- What it does: the forefoot of a jogging robot touches the floor through this part. It must grip and soften the first contact.
- Holder: a flat aluminium plate, 54 × 26 mm with 2 mm corners, to which it is bonded over the whole face.
- Thickness: 5 mm at most, or the foot stands too high.
- Load: up to 500 N straight down, some 20,000 hard landings a year, with push-off along the floor.
- Foot forces are measured above this part, so it must not squash or sway much.
- Floor: clean, dry, indoors.
- Two a year; there is no money for a mould.

Grip and wear speak for polyurethane rubber, and the numbers speak for ready-cast sheet: two flat pads need no mould. Each is cut from 4 mm sheet.

It covers the plate's whole 54 × 26 mm, with the same 2 mm corners, so no free lip can peel the bond at push-off. Over that area 500 N makes only 0.36 MPa.

The thickness is a compromise. A thicker pad would soften the landing more, but it would also sway more under the push along the floor and blur the force reading. Four millimetres keeps the pad broad and low, its short side more than six times its height. The sole is left plain, since the floor is clean and dry.

The model, in CadQuery:

```python
"""Toe pad."""

import cadquery as cq

ANKLE_HEIGHT = 67
PAD_T = 4
TOE = (27, 92, 26)

half, end, length = TOE

result = (
    cq.Workplane("XY", origin=(0, end - length / 2, -ANKLE_HEIGHT))
    .rect(2 * half, length)
    .extrude(PAD_T)
    .edges("|Z")
    .fillet(2)
)
```
